The strike-off blade of a concrete screed is a 3 mm sheet screwed to the leading face of a tubular beam, 40 mm deep, with corners rounded to 5 mm. Below the beam it hangs free, and its lower edge is folded back under the beam, 27 mm long inside, with an inside radius of 6 mm. The fold's upper face lies 67 mm under the beam. A support is needed at each end of the blade for when a stone catches the corner with 2 kN and tries to bend it back. The blade is exchanged when worn, and the support goes with it, so it can't be fixed to the beam. We need 400 a year, for use in abrasive wet concrete.

A stone at the corner bends the free 67 mm of blade back, and a 3 mm sheet alone would fold. A small gusset in the angle between blade and fold turns that bending into a push against the beam's underside.

I cut it by laser from 3 mm S355, like the blade, so both can be welded with the same heat. It is 67 mm high, so its top edge just bears under the beam. The fitter pushes the blade up until it does, then tightens the screws. No fastening to the beam is needed.

The foot stands on the fold's last 20 mm. Upward the rib widens to 38 mm, because a longer lever under the 40 mm beam lowers the push. It bears as far as 35 mm behind the blade, where the beam's rounded corner begins. At the foot, 2 kN on 20 x 3 mm is a shear of 33 MPa. The top is loaded harder: the stone pushes 70 mm below the beam, and if the last 10 mm of the flat take it all, at a mean lever of 30 mm, the push is 2 x 70 / 30 = 4.7 kN. On 10 x 3 mm that is 156 MPa, under the 355 MPa at which S355 yields. The inner corner is cut off by 7 mm to clear the 6 mm bend.

CAD program (FreeCAD, mm):

```python
"""Blade rib, seen from the blade's end. x = 0 is the blade's back face, and -x runs back under the beam; y points up from a ground line 215 mm under the fold's upper face."""

import FreeCAD as App
import Part
from FreeCAD import Vector

SCRAPER_Z = 332
SCRAPER_SIZE = (40, 100)
BLADE_T = 3
BLADE_LOW = 212
BLADE_HEEL = 30
BLADE_R = 2 * BLADE_T

heel, beam, toe, nose, relief = BLADE_LOW + BLADE_T, SCRAPER_Z - SCRAPER_SIZE[1] / 2, BLADE_T - BLADE_HEEL, 2 - SCRAPER_SIZE[0], BLADE_R + 1

# props the fold's end; the blade is pushed up until its ribs bear under the beam, and then screwed tight
corners = [(0, beam), (0, heel + relief), (-relief, heel), (toe, heel), (nose, beam)]
outline = Part.makePolygon([Vector(x, y, 0) for x, y in corners + corners[:1]])
rib = Part.Face(outline).extrude(Vector(0, 0, BLADE_T))

nose_edges = [e for e in rib.Edges if e.CenterOfMass.distanceToPoint(Vector(nose, beam, BLADE_T / 2)) < 0.01]
rib = rib.makeFillet(2, nose_edges)

result = rib
Part.show(result)
```
